- Front arm of a welding robot: holds the bending wrist and the two motors that drive it. Datum: centre of the rear joint face, x forward, z up, y toward the far side.
- Rear: Ø90 spigot 4 long, eight M5 clearance holes at radius 66, 34° and 62° either side of top and bottom; Ø4 pin at radius 66, level, on the near side.
- Wrist axis: across the arm at x 518. The wrist is 112 wide.
- Far side: reducer, body Ø72, eight M4 on Ø81, flange seated 70 from the middle. Near side: bearing, Ø95 outside, 58 to 68 from the middle.
- Motors lie across the arm, 60 square at (80, 77) and 40 square at (182, 78); belts run to the wrist axis, the first motor's on the far side, the second's on the near. Each motor hangs on a plate seated 70 from the middle, with four M4: 41 along and 22 up or down from the first motor's axis, 12 and 31 from the second's.
- A Ø32 cable hose enters at the rear centre and leaves between the wrist's supports. Round it come the motors' four leads and an earth wire, whose lug takes an M5 screw.
- Gauge for the wrist's zero: Ø4 pin from above at x 518, 65 from the middle on the far side.
- Bending 1,160 N·m in an emergency stop. Spatter, IP54.
- 300 a year.

The wrist has to be held on both sides with a cable between, so the front is a fork. Behind it the two motors need a closed room. I cast both in one piece in A356, in sand with a core, and age it to T6 for the threads and seats. Bolting cheeks to a box would put joints between the two wrist seats.

The fork is 116 wide inside, 2 mm clear of the wrist each side. The far cheek is bored Ø72 for the reducer and the near one Ø95 for the bearing.

The motors sit in a hump above the roll axis, so the hose passes under them and leaves through a Ø38 hole 39 mm up. The belts run outside the cheeks, under covers on faces 160 apart, with eleven M4 threads each. The hump's wall is 7 mm in the middle, and the draft thins it to 6 at the sides.

At the rear, emergency bending puts up to about 4.6 kN on the worst M5 screw. Threads 13 deep suit aluminium. The upper four holes end only 1.2 mm short of the motor room, where a shifted core could open them, and the reducer's eight run through into the fork, so these screws are set with threadlocker, which also seals them.

The part in FreeCAD (millimetres):

```python
"""Forearm. Its rear joint face, the brief's datum, is at x = 524 here; +y is the far side and z is up."""

import FreeCAD as App
import Part
from FreeCAD import Vector
import math

WAYS = {"+X": (1, 0, 0), "-X": (-1, 0, 0), "+Y": (0, 1, 0), "-Y": (0, -1, 0), "+Z": (0, 0, 1), "-Z": (0, 0, -1)}
PITCH = {3: 0.5, 4: 0.7, 5: 0.8, 6: 1.0, 8: 1.25, 10: 1.5, 12: 1.75, 14: 2.0, 16: 2.0}
TAP_DRILL = {3: 2.5, 4: 3.3, 5: 4.2, 6: 5.0, 8: 6.8, 10: 8.5, 12: 10.2, 14: 12.0, 16: 14.0}
CENTRE = (0, 0)
DRAFT = 1  # on all castings
STOCK = 3  # on the machined faces of castings
LEAD = 0.5  # lead-in chamfer
DRILL_POINT, REAM_SPARE = 140, 0.5  # a reamed hole is drilled so much deeper
SMALL_DOWEL = (4, 16)
ZERO_GAUGE = 4


def polar(r, angle, centre=CENTRE):
    return centre[0] + r * math.cos(math.radians(angle)), centre[1] + r * math.sin(math.radians(angle))


def ring(pcd, count, start=0, centre=CENTRE):
    return [polar(pcd / 2, start + k * 360 / count, centre) for k in range(count)]


def four(a, b, centre=CENTRE):
    return [(centre[0] + i * a, centre[1] + j * b) for i, j in ((1, 1), (-1, 1), (-1, -1), (1, -1))]


def moved(spots, by):
    return [(a + by[0], b + by[1]) for a, b in spots]


def place(way, level=0, spot=CENTRE):
    """The placement at a spot of a level, with its z along way."""
    at = {"X": (level, *spot), "Y": (spot[0], level, spot[1]), "Z": (*spot, level)}[way[1]]
    x = Vector(0, 1, 0) if way[1] == "X" else Vector(1, 0, 0)
    z = Vector(*WAYS[way])
    return App.Placement(Vector(*at), App.Rotation(x, z.cross(x), z, "ZXY"))


def rise(height):
    """What the draft takes off over a height."""
    return height * math.tan(math.radians(DRAFT))


def box_corners(x0, x1, y0, y1, r):
    """The circles (x, y, radius) in the corners of a rounded rectangle."""
    return [(x0 + r, y0 + r, r), (x1 - r, y0 + r, r), (x1 - r, y1 - r, r), (x0 + r, y1 - r, r)]


def centred(length, width, r, centre=CENTRE):
    return box_corners(centre[0] - length / 2, centre[0] + length / 2, centre[1] - width / 2, centre[1] + width / 2, r)


FOREARM_LENGTH = 1042
WRIST_AXIS = (FOREARM_LENGTH, 0)
WAVE_5_BODY, WAVE_5_CASE_HOLES = 72, ring(81, 8)
WRIST_BEARING = (75, 95, 10)


def about_ribs(r, angles):
    """Places at these angles to both sides of top and bottom."""
    return [polar(r, up + side * a) for up in (90, 270) for side in (-1, 1) for a in angles]


ROOT_SCREW_R = 66
NECK_SCREWS = about_ribs(ROOT_SCREW_R, (34, 62))
ROOT_DOWEL = (-ROOT_SCREW_R, 0)
ROOT_R = 78
ROOT_FRONT = (510, 524)
ROOT_SPIGOT = (90, 4)
NOSE_R, CHEEK_IN, CHEEK_OUT, POCKET_FLOOR, SEAT_Y, RIM = 58, 58, 80, 72, 70, 10
FOREARM = [(553, 7, 23), (590, 24, 40), (706, -147, -160), (*WRIST_AXIS, NOSE_R), (687, -268, 400), (586, 76, 56)]
HUMP_WALL, HUMP_END = 7, 746
CHEEK_POCKET = [(805, 53.5, 40), (945, 21.5, 40)]
THROAT = [(0, ROOT_FRONT[1] - STOCK), (ROOT_R, ROOT_FRONT[1] - STOCK), (ROOT_R, 543, 6), (44, 576, 120), (10, 626), (0, 626)]
THROAT_RECESS, THROAT_RECESS_DEPTH = box_corners(530, 539, -59, -34, 3), 2
FORK_START, CABLE_PORT, CABLE_PORT_D = 753, (0, 39), 38
NUBS = [(868, 96, 9), (764, 5, 10)]
FOREARM_SCREWS = [(540, 92), (653, 125), (796, 110), (907, 84), (1009, 60), polar(52.5, -16, WRIST_AXIS), (987, -40), (875, -14),
                  (736, 17), (614, -2), (537, 22)]
BELT_5, BELT_6 = (445, 170), (345, 167)  # centre distance and direction, for belts of 990 and 815
MOTOR_5_AT, MOTOR_6_AT = polar(*BELT_5, WRIST_AXIS), polar(*BELT_6, WRIST_AXIS)
PLATE_5_SCREWS, PLATE_6_SCREWS = four(41, 22), four(12, 31)
MOTOR_WINDOWS = [centred(66, 80, 6, (MOTOR_5_AT[0], MOTOR_5_AT[1] - 6)), centred(60, 47, 6, (MOTOR_6_AT[0] - 6, MOTOR_6_AT[1]))]
FOREARM_EARTH, FOREARM_EARTH_SEAT = (645, 60), POCKET_FLOOR - 2
NOSE_SEAT_D = 97  # in both cheeks


def closed(turns):
    """A wire through turns (start, middle, end); the middle is None at a sharp corner."""
    edges = []
    for (start, middle, end), (following, _, _) in zip(turns, turns[1:] + turns[:1]):
        if middle is not None:
            edges.append(Part.Arc(start, middle, end).toShape())
        if (following - end).Length > 1e-6:
            edges.append(Part.LineSegment(end, following).toShape())
    return Part.Wire(edges)


def outline(rounds, z=0.0, inset=0.0):
    """A wire round circles (x, y, radius), anticlockwise, set in by inset; a negative radius is a hollow."""
    normals = [math.degrees(math.atan2(b[1] - a[1], b[0] - a[0]) - math.acos((a[2] - b[2]) / math.dist(a[:2], b[:2])))
               for a, b in zip(rounds, rounds[1:] + rounds[:1])]
    turns = []
    for k, (x, y, r) in enumerate(rounds):
        start = normals[k - 1]
        turn = (normals[k] - start) % 360 if r > 0 else -((start - normals[k]) % 360)
        turns.append(tuple(Vector(*polar(r - inset, start + turn * f, (x, y)), z) for f in (0, 0.5, 1)))
    return closed(turns)


def prism(rounds, start, end, inset=0.0):
    return Part.Face(outline(rounds, start, inset)).extrude(Vector(0, 0, end - start))


def round_body(profile):
    """A body turned about z; a third number in the profile (r, z) is a fillet."""
    points = [Vector(corner[0], 0, corner[1]) for corner in profile]
    turns = []
    for k, (here, corner) in enumerate(zip(points, profile)):
        if len(corner) == 2:
            turns.append((here, None, here))
            continue
        r = corner[2]
        back = (points[k - 1] - here).normalize()
        on = (points[(k + 1) % len(points)] - here).normalize()
        half = back.getAngle(on) / 2
        middle = here + (back + on).normalize() * (r / math.sin(half) - r)
        turns.append((here + back * (r / math.tan(half)), middle, here + on * (r / math.tan(half))))
    return Part.Face(closed(turns)).revolve(Vector(0, 0, 0), Vector(0, 0, 1), 360)


def rod(d, start, end, spot=CENTRE):
    """A cylinder along x."""
    return Part.makeCylinder(d / 2, end - start, Vector(start, *spot), Vector(1, 0, 0))


def drafted(rounds, start, end, edge=0, inset=0.0):
    """A prism along y that narrows by the draft from start to end, where its edge may be rounded."""
    height = abs(end - start)
    far_inset = inset + rise(height)
    if len(rounds) == 1:
        x, y, r = rounds[0]
        solid = Part.makeCone(r - inset, r - far_inset, height, Vector(x, y, -start), Vector(0, 0, start - end))
    else:
        solid = Part.makeLoft([outline(rounds, -start, inset), outline(rounds, -end, far_inset)], True, True)
    if edge:
        solid = solid.makeFillet(edge, [e for e in solid.Edges if abs(e.CenterOfMass.z + end) < 1e-6])
    return solid.transformed(place("-Y").toMatrix())


def both_ways(rounds, reach):
    """A prism that narrows to both sides of y = 0."""
    return drafted(rounds, 0, -reach).fuse(drafted(rounds, 0, reach))


def drawn_ends(solid, start, end):
    """The solid between two x, its ends leaning in by the draft to both sides of y = 0."""
    reach = 400
    corners = [(start, 0), (start + rise(reach), -reach), (end - rise(reach), -reach), (end, 0), (end - rise(reach), reach),
               (start + rise(reach), reach), (start, 0)]
    wedge = Part.Face(Part.makePolygon([Vector(x, y, -reach) for x, y in corners]))
    return solid.common(wedge.extrude(Vector(0, 0, 2 * reach)))


def tip(d):
    """The height of a drill's point."""
    return d / 2 / math.tan(math.radians(DRILL_POINT / 2))


def faced(length, width, cutter=63):
    """A flat, cut over a rectangle."""
    return prism(centred(length, width, cutter / 2), 0, STOCK + 1)


def pocket(length, width, radius, depth):
    return prism(centred(length, width, radius), -depth, 1)


def bored(d, depth, lead=0):
    """A round seat."""
    r = d / 2
    mouth = [(r, -lead), (r + lead, 0), (r + lead, 1)] if lead else [(r, 1)]
    return round_body([(0, 1), (0, -depth), (r, -depth), *mouth])


def reamed(d, depth):
    r, drilled = d / 2, depth + REAM_SPARE
    return round_body([(0, 1), (0, -drilled - tip(d - 0.2)), (r - 0.1, -drilled), (r - 0.1, -depth), (r, -depth), (r, 1)])


def tapped(m, depth):
    r, core = m / 2, TAP_DRILL[m] / 2
    drill_depth = depth + 2.5 * PITCH[m]
    return round_body([(0, 1), (0, -drill_depth - tip(2 * core)), (core, -drill_depth), (core, -depth), (r, -depth), (r, 1)])


# way, level, spots and what is taken away about each spot
FOREARM_CUTS = [
    *[cut for way, side in (("-Y", -1), ("+Y", 1)) for cut in (
        (way, side * CHEEK_OUT, [(815, 55)], faced(650, 310)),  # cover face
        (way, side * CHEEK_OUT, [WRIST_AXIS], bored(NOSE_SEAT_D, CHEEK_OUT - SEAT_Y)),  # flange seat
        (way, side * CHEEK_OUT, FOREARM_SCREWS, tapped(4, 10)))],  # cover screws
    ("-Y", -SEAT_Y, [WRIST_AXIS], bored(WRIST_BEARING[1], 13, LEAD)),  # bearing seat
    ("-Y", -POCKET_FLOOR, [MOTOR_6_AT], pocket(52, 80, 10, POCKET_FLOOR - SEAT_Y)),  # motor seat
    ("-Y", -SEAT_Y, moved(PLATE_6_SCREWS, MOTOR_6_AT), tapped(4, 13.5)),  # motor plate screws
    ("-Y", -POCKET_FLOOR, [FOREARM_EARTH], bored(20, POCKET_FLOOR - FOREARM_EARTH_SEAT)),  # earth seat
    ("-Y", -FOREARM_EARTH_SEAT, [FOREARM_EARTH], tapped(5, 13)),  # earth screw
    ("+Y", SEAT_Y, [WRIST_AXIS], bored(WAVE_5_BODY, 13, LEAD)),  # reducer seat
    ("+Y", POCKET_FLOOR, [MOTOR_5_AT], pocket(105, 67, 11, POCKET_FLOOR - SEAT_Y)),  # motor seat
    ("+Y", SEAT_Y, moved(WAVE_5_CASE_HOLES, WRIST_AXIS) + moved(PLATE_5_SCREWS, MOTOR_5_AT), tapped(4, 13.5)),  # reducer and motor plate screws
    ("-X", ROOT_FRONT[1], [CENTRE], faced(300, 170)),  # rear face
    ("-X", ROOT_FRONT[1], [CENTRE], bored(ROOT_SPIGOT[0], ROOT_SPIGOT[1] + 1, LEAD)),  # spigot seat
    ("-X", ROOT_FRONT[1], NECK_SCREWS, tapped(5, 13)),  # root screws
    ("-X", ROOT_FRONT[1], [ROOT_DOWEL], reamed(SMALL_DOWEL[0], SMALL_DOWEL[1] / 2 + 0.5)),  # dowel hole
    ("+Z", NOSE_R + 2, [(FOREARM_LENGTH, 65)], reamed(ZERO_GAUGE, 9)),  # zero hole
]


def forearm_skin():
    side = CHEEK_OUT + STOCK
    skin = both_ways(FOREARM, side)
    throat = round_body(THROAT).transformed(place("+X").toMatrix())
    skin = skin.fuse(drawn_ends(throat, ROOT_FRONT[1] - STOCK, 623)).removeSplitter()
    skin = skin.fuse([drafted([nub], s * (CHEEK_IN - 12), s * (CHEEK_OUT - 6), 3) for nub in NUBS for s in (-1, 1)]).removeSplitter()
    core = rod(2 * (ROOT_R - THROAT_RECESS_DEPTH), ROOT_FRONT[1], FORK_START)
    for s in (-1, 1):
        skin = skin.cut(drafted(FOREARM, s * (side + 1), s * POCKET_FLOOR, 2, RIM + 1))
        skin = skin.cut(drafted(CHEEK_POCKET, s * (POCKET_FLOOR + 1), s * (CHEEK_IN + 7), 3))
        skin = skin.cut(drafted(THROAT_RECESS, s * ROOT_R, s * 30).cut(core))
    return skin.removeSplitter()


def forearm_room():
    """The motor room in the hump and the gap of the fork, with their prints."""
    reach = CHEEK_IN + 2
    hump = prism(FOREARM, -reach, reach, HUMP_WALL).common(prism(box_corners(ROOT_FRONT[1] + 17, HUMP_END, -50, 150, 3), -reach, reach))
    throat = round_body([(0, 485), (42, 485), (42, 548, 10), (16, 590), (0, 590)])
    fork = prism(box_corners(FORK_START, 1200, -CHEEK_IN, CHEEK_IN, 10), -120, 200)
    room = hump.transformed(place("-Y").toMatrix())
    for piece in (
        throat.transformed(place("+X").toMatrix()),
        rod(CABLE_PORT_D, FORK_START - 15, FORK_START + 5, CABLE_PORT),
        fork.common(both_ways([(740, 66, 84), (*WRIST_AXIS, NOSE_R + 24)], 70)),
        *[drafted(window, s * 50, s * CHEEK_OUT) for window in MOTOR_WINDOWS for s in (-1, 1)],
        *[drafted([(*WRIST_AXIS, d / 2 - STOCK)], s * 50, s * CHEEK_OUT) for s, d in ((-1, WRIST_BEARING[1]), (1, WAVE_5_BODY))],
    ):
        room = room.fuse(piece)
    return room.removeSplitter()


piece = forearm_skin().cut(forearm_room()).removeSplitter()
tools = [tool.transformed(place(way, level, spot).toMatrix()) for way, level, spots, tool in FOREARM_CUTS for spot in spots]

result = piece.cut(tools).removeSplitter()
Part.show(result)
```
